- Holds a motor harness where it leaves a robot's elbow joint, so that the joint's twist stays on the other side of the tie.
- Datum: a milled seat, at the midpoint between two M5 threads that are 18 mm apart and 10 mm deep.
- The harness comes up out of a bore whose axis is square to the seat, 50 mm to one side of the datum, on the line square to the row of threads. A collar of 30 mm radius, 5 mm high, surrounds the bore.
- The bundle is about 24 mm thick. It must be held 160 mm above the seat with its centre 30 mm from the datum, towards the bore, running straight up.
- Allow 30 N on the bundle in any direction.
- Dry, closed housing, 5 to 45 °C. 400 a year.

An upright strip beside the bundle is enough, so this is one piece of 3 mm S355, laser-cut, bent once and zinc-plated. Tumbling takes the burrs off, since cables lie against it.

The leg's outer face stands 18 mm from the screws. That leaves 2 mm to the collar and puts a 24 mm bundle's centre at 30 mm. The leg is 170 mm high, with two 7 mm holes 10 mm below its end, so a cable tie goes through both and round the bundle at 160 mm.

The strip is 36 mm wide, which leaves room for screws and tie holes 18 mm apart. With 30 N at the tie, the bend sees 30 × 160 / 54 = 89 MPa, and the tie point gives about 2.4 mm. The inside bend radius is 6 mm and ends 9 mm from the screws' line, clear of an M5 head.

CAD program (build123d, mm):

```python
"""Elbow harness bracket."""

import math
from typing import NamedTuple
from build123d import *

def sin(angle):
    return math.sin(math.radians(angle))


def cos(angle):
    return math.cos(math.radians(angle))


def top(z, x=0.0, y=0.0):
    return Plane((x, y, z), (1, 0, 0), (0, 0, 1))


def near(y, x=0.0, z=0.0):
    return Plane((x, y, z), (1, 0, 0), (0, -1, 0))


def front(x, y=0.0, z=0.0):
    return Plane((x, y, z), (0, 1, 0), (1, 0, 0))


class Facing(NamedTuple):
    """A milled plane: a ring between two diameters, or a rectangle."""
    plane: Plane
    size: tuple
    round: bool = True
    stock: float = 4.5
    corner: float = 1


class Bore(NamedTuple):
    """A round seat that runs into the metal from its plane; cored: the hole that is there before."""
    plane: Plane
    d: float
    depth: float
    cored: float = 0
    lead: float = 0.8


class Spigot(NamedTuple):
    """A round boss whose end lies in the plane; the metal round it is cleared to the diameter clear."""
    plane: Plane
    d: float
    depth: float
    clear: float
    lead: float = 0.8


class Holes(NamedTuple):
    """Like holes that start on a plane. kind: plain, tapped or reamed; head: a counterbore's diameter and depth; sink: a countersink's diameter; flare: the chamfer on a spot face's mouth, whose hole has its edge broken too."""
    plane: Plane
    points: list
    d: float
    depth: float
    kind: str = "plain"
    head: tuple = ()
    sink: float = 0
    flare: float = 0

    def places(self, lift=0.0):
        return [self.plane.location * Pos(x, y, lift) for x, y in self.points]


class Notches(NamedTuple):
    """Radial slots with round ends, evenly spaced from +X, that reach from one radius to another."""
    plane: Plane
    inner: float
    outer: float
    width: float
    depth: float
    count: int


PITCH = {3: 0.5, 4: 0.7, 5: 0.8, 6: 1, 8: 1.25, 10: 1.5, 12: 1.75, 14: 1.5, 16: 2, 20: 1.5, 25: 1.5}
CLEAR = {3: 3.4, 4: 4.5, 5: 5.5, 6: 6.6, 8: 9, 10: 11, 12: 13.5, 16: 17.5}
EDGE_BREAK = 0.4
BRACKET_WIDTH = 36
BRACKET_FOOT = 15
BRACKET_SHEET = 3
BRACKET_BEND = 6
BRACKET_SCREWS = [(0, -9), (0, 9)]
TIE_HOLE = 7
TIE_EDGE = 10
ELBOW_BRACKET_LEG = 170


def outline(corners, radius=0.0, inset=0.0):
    """A polygon with rounded corners, drawn in by inset; a corner may bring a radius of its own."""
    area = sum(a[0] * b[1] - a[1] * b[0] for a, b in zip(corners, corners[1:] + corners[:1]))
    corners, bends = corners[::1 if area > 0 else -1], []
    for before, (x, y, *own), after in zip(corners[-1:] + corners[:-1], corners, corners[1:] + corners[:1]):
        back, on = (Vector(before[:2]) - Vector(x, y)).normalized(), (Vector(after[:2]) - Vector(x, y)).normalized()
        half, middle, convex = back.get_angle(on) / 2, (back + on).normalized(), math.copysign(1, on.cross(back).Z)
        corner, size = Vector(x, y) + middle * (convex * inset / sin(half)), max((own[0] if own else radius) - convex * inset, 0)
        reach = size * cos(half) / sin(half)
        bends.append([corner + back * reach, corner + middle * (size / sin(half) - size), corner + on * reach] if size else [corner])
    with BuildSketch() as shape:
        with BuildLine():
            for bend, following in zip(bends, bends[1:] + bends[:1]):
                if len(bend) == 3:
                    ThreePointArc(*bend)
                Line(bend[-1], following[0])
        make_face()
    return shape.sketch


def oblong(width, height, radius, x=0.0, y=0.0):
    with BuildSketch() as shape:
        with Locations((x, y)):
            RectangleRounded(width, height, radius)
    return shape.sketch


def pad(plane, shape, height, taper=0.0, edge=0.0):
    """The shape raised from a plane, with draft and a rounded top edge."""
    with BuildPart() as raised:
        extrude(shape, amount=height, taper=taper)
        if edge:
            fillet(raised.faces().sort_by(Axis.Z)[-1].edges(), edge)
    return plane.location * raised.part


def eased(profile):
    """A half section (r, z) in which a third number breaks that corner."""
    points = []
    for before, (r, z, *size), after in zip(profile[-1:] + profile[:-1], profile, profile[1:] + profile[:1]):
        for other in (before, after) if size else ():
            share = size[0] / math.dist((r, z), other[:2])
            points.append((r + (other[0] - r) * share, z + (other[1] - z) * share))
        if not size:
            points.append((r, z))
    return points


def turned(profile):
    with BuildPart() as round_part:
        with BuildSketch(Plane.XZ):
            Polygon(*eased(profile), align=None)
        revolve(axis=Axis.Z)
    return round_part.part


def tube(bore, outer, start, end):
    return turned([(bore / 2, start), (outer / 2, start), (outer / 2, end), (bore / 2, end)])


def cutter(feature):
    """What a machined feature takes away, about its own plane."""
    if isinstance(feature, Facing):
        return tube(*feature.size, 0, feature.stock) if feature.round else pad(Plane.XY, oblong(*feature.size, feature.corner), feature.stock)
    if isinstance(feature, Notches):
        with BuildSketch() as slots:
            with PolarLocations((feature.inner + feature.outer + feature.width) / 2, feature.count):
                SlotOverall(feature.outer + feature.width - feature.inner, feature.width)
        return pad(top(-feature.depth), slots.sketch, feature.depth)
    r, depth = feature.d / 2, feature.depth
    if isinstance(feature, Bore):
        mouth = [(r + feature.lead, 0), (r, -feature.lead)] if feature.lead else [(r, 0)]
        return turned([(0, 0), *mouth, (r, -depth), (0, -depth)])
    if isinstance(feature, Spigot):
        end = [(r, -feature.lead), (r - feature.lead, 0)] if feature.lead else [(r, 0)]
        return turned([(feature.clear / 2, 0), (feature.clear / 2, -depth), (r, -depth), *end])
    mouth, end = [(0, 0), (r, 0)], [(0, -depth)]
    if feature.head:
        mouth = [(0, 0), (feature.head[0] / 2, 0), (feature.head[0] / 2, -feature.head[1]), (r, -feature.head[1])]
    if feature.flare:
        mouth[1:2] = [(feature.head[0] / 2 + feature.flare, 0), (feature.head[0] / 2, -feature.flare)]
        mouth[-1] += (EDGE_BREAK,)
    if feature.sink:
        wide, sunk = feature.head or (feature.sink, 0)
        point = [(wide / 2, 0.3 * (wide - feature.sink) - sunk)] if feature.head else []  # of the drill that sinks the seat
        mouth = [(0, 1), (wide / 2, 1), *point, (feature.sink / 2, -sunk), (r, r - feature.sink / 2 - sunk)]
    if feature.kind == "tapped":
        pitch = PITCH[feature.d]
        end = [(r - pitch / 2, -depth), (r - pitch / 2, -depth - 2 * pitch), (0, -depth - 2 * pitch)]
    return turned([*mouth, (r, -depth), *end])


def machine(*features):
    """Cuts facings, seats and holes into the part that is being built."""
    tools = [(cutter(feature), feature.places() if isinstance(feature, Holes) else [feature.plane.location]) for feature in features]
    add([place * tool for tool, places in tools for place in places], mode=Mode.SUBTRACT)


def bracket_leg(root, tip, arm):
    """Corners along and across the leg; an arm reaches sideways from its tip."""
    edge, neck = BRACKET_WIDTH / 2, tip - 3 * TIE_EDGE
    return [(root, edge), (root, -edge), *([(neck, -edge, 8), (neck, -edge - arm, 4)] if arm else []), (tip, -edge - arm, 4), (tip, edge, 4)]


def lift(z):
    return Pos(0, 0, z)


leg = ELBOW_BRACKET_LEG
arm = 0

sheet, back = BRACKET_SHEET, BRACKET_FOOT + BRACKET_SHEET
corners = [(-10, 0, 0), (back, 0, BRACKET_BEND + sheet), (back, 10, 0), (BRACKET_FOOT, 10, 0), (BRACKET_FOOT, sheet, BRACKET_BEND), (-10, sheet, 0)]
with BuildPart() as bracket:
    add(pad(near(BRACKET_WIDTH / 2), outline(corners), BRACKET_WIDTH))
    add(pad(front(BRACKET_FOOT), outline([(y, z, *r) for z, y, *r in bracket_leg(10, leg, arm)]), sheet))
    machine(Holes(top(sheet), BRACKET_SCREWS, CLEAR[5], sheet), Holes(front(back, -arm, leg - TIE_EDGE), [(y, 0) for _, y in BRACKET_SCREWS], TIE_HOLE, sheet))

result = bracket.part
```
